A robot finger touches small objects with this part. We fit four to a hand, so 800 a year.

Its seat is in a nylon fingertip. From the end joint's axis, with y toward the object and z toward the tip, the seat's floor passes through (y, z) = (4.1, 10), (4.7, 14.5), (4.3, 19), (3.2, 23), (2, 26) and (1, 28.3). The side walls stand 6.45 mm from the middle. Along the middle, the fingertip's surface above the seat would lie at y = 6.6 at z = 14, 6.2 at z = 19 and 5.1 at z = 23, and falls away to the tip at z = 30.3. Beside the seat, at the top of the side walls, it lies at y = 5.5, 4.9 and 3.7 at the same three heights.

The finger presses with 10 N, centred near z = 22, and also pinches with its very end. Objects must meet the pad before they meet the nylon.

An object should touch something soft that gives a little and doesn't slip, so the pad is rubber, bonded into its seat. Its outside repeats the fingertip's own surface, moved 0.4 mm along y, so on the finger's face the pad is met first. Along the middle it is about 2.3 mm thick, enough to settle round an edge.

It is 12.7 mm wide, which leaves 0.1 mm to each side wall for adhesive. It runs from z = 10 to the nylon's end at z = 30.3, and goes on round it as a lip. Pinching uses the end too, and a pad moved only along y would thin to an edge there: it would stand 0 mm proud, and leave the nylon's end face bare from y = 0.1 to y = -2. The lip is 1 mm thick and 5 mm wide, as wide as that face, and is bonded over it down to y = -2. Over the same width the pad stays at least 1 mm thick from z = 29 up to the lip, since a lip on a thin edge would tear off.

Two round bumps stand at z = 24.1, 2.6 mm to each side of the middle, near the place where a pinch presses. Two holes of 2.2 mm go through the pad at z = 15.4.

A press mould forms the curved face and the curved back together.

CAD program (build123d, mm):

```python
"""Tip pad."""

import math
from functools import cache
from build123d import *

HALF_W, THUMB_HALF_W = 8.75, 10
TIP_ROWS = [(-3, 8.75, -7.5, -11, 3.6, 5.4), (3, 8.75, -7.5, -11, 3.7, 5.7), (9, 8.75, -7.3, -10.7, 3.6, 6.1), (14, 8.7, -6.9, -10.2, 3.3, 6.6),
            (19, 8.5, -6, -9.1, 2.6, 6.2), (23, 8, -4.7, -7.8, 1.6, 5.1), (26, 7.1, -3.4, -6.3, 0.7, 3.8), (28.2, 5.8, -2.3, -4.7, -0.1, 2.3),
            (29.6, 4.2, -1.6, -3.2, -0.4, 1.1), (30.3, 2.5, -1.2, -2, -0.6, 0.1)]
TIP_SEAT = [(4.1, 10), (4.7, 14.5), (4.3, 19), (3.2, 23), (2, 26), (1, 28.3), (0.3, 31)]
TIP_PAD_RIM, TIP_PAD_PROUD, BUMP_X = 2.4, 0.4, 2.6
TIP_BUMPS = [(7, 15.4), (5, 24.4)]
TIP_LIP = [(2.5, 27.5), (2.05, 29.1), (1.7, 30.3), (1.3, 31), (0.6, 31.3)]  # the lip's outside: it leaves the pad's face near z = 29 and rounds the fingertip's end


def discs(d, *centres):
    with BuildSketch() as sketch:
        with Locations(*centres):
            Circle(d / 2)
    return sketch.sketch


def beside(curve, *corners):
    """The area between a smooth curve and straight lines from its end back to its start."""
    with BuildSketch() as sketch:
        with BuildLine():
            Spline(*curve)
            Polyline(curve[-1], *corners, curve[0])
        make_face()
    return sketch.sketch


def along_x(sketch, x0, x1, mode=Mode.ADD):
    """Extrudes a sketch in (y, z)."""
    return extrude(Plane.YZ.offset(x0) * sketch, x1 - x0, dir=(1, 0, 0), mode=mode)


def along_y(sketch, y0, y1, mode=Mode.ADD):
    """Extrudes a sketch in (x, z)."""
    return extrude(Plane.XZ.offset(-y0) * sketch, y1 - y0, dir=(0, 1, 0), mode=mode)


CUT, KEEP = Mode.SUBTRACT, Mode.INTERSECT
ACROSS = (-12, 12)  # right through a digit


def half_width(thumb):
    return THUMB_HALF_W if thumb else HALF_W


def tip_section(z, half, back_edge, back, front_edge, front):
    right = [(half * math.sin(t), front_edge + (front - front_edge) * math.cos(t)) for t in map(math.radians, (0, 25, 50, 72))]
    right += [(half, front_edge + (back_edge - front_edge) * f) for f in (0.08, 0.36, 0.64, 0.92)]
    right += [(half * math.sin(t), back_edge + (back - back_edge) * math.cos(t)) for t in map(math.radians, (72, 50, 25, 0))]
    ring = right + [(-x, y) for x, y in right[-2:0:-1]]
    return Wire([Edge.make_spline([(x, y, z) for x, y in ring[1:] + ring[:1]], periodic=True, parameters=list(range(len(ring) + 1)))])


@cache
def tip_skin(thumb, inset=0):
    rows, wider = TIP_ROWS[:7] if inset else TIP_ROWS, half_width(thumb) / HALF_W
    return Solid.make_loft([tip_section(z - inset, w * wider - inset, be, b + inset, fe, f) for z, w, be, b, fe, f in rows])


def tip_pad_half(thumb):
    return half_width(thumb) - TIP_PAD_RIM


def before_tip_seat():
    return beside(TIP_SEAT, (10, 31), (10, TIP_SEAT[0][1]))


def before_nylon():
    """The room in front of the seat and beyond the nylon's end face."""
    end = TIP_ROWS[-1][0]
    with BuildSketch() as sketch:
        add(before_tip_seat())
        Polygon((-5, end), (9, end), (9, end + 5), (-5, end + 5), align=None)
    return sketch.sketch


def tip_lip():
    """It covers the nylon's end face, and is rooted in the pad."""
    end, _, _, back, *_ = TIP_ROWS[-1]
    return beside(TIP_LIP, (back, TIP_LIP[-1][1]), (back, end))


def tip_lip_half(thumb):
    """As wide as the end face."""
    return TIP_ROWS[-1][1] * half_width(thumb) / HALF_W


thumb = False

bumps, holes = (TIP_BUMPS, []) if thumb else (TIP_BUMPS[1:], TIP_BUMPS[:1])
with BuildPart() as pad:
    with Locations((0, TIP_PAD_PROUD, 0)):
        add(tip_skin(thumb))
    along_x(before_tip_seat(), -tip_pad_half(thumb), tip_pad_half(thumb), KEEP)
    with Locations([(x, y - 1.1, z - 0.3) for x in (-BUMP_X, BUMP_X) for y, z in bumps]):
        Sphere(1.4, rotation=(0, 90, 0))
    along_x(tip_lip(), -tip_lip_half(thumb), tip_lip_half(thumb))
    along_x(before_nylon(), *ACROSS, KEEP)
    for y, z in holes:
        along_y(discs(2.2, (-BUMP_X, z), (BUMP_X, z)), 0, y + 1, CUT)

result = pad.part
```
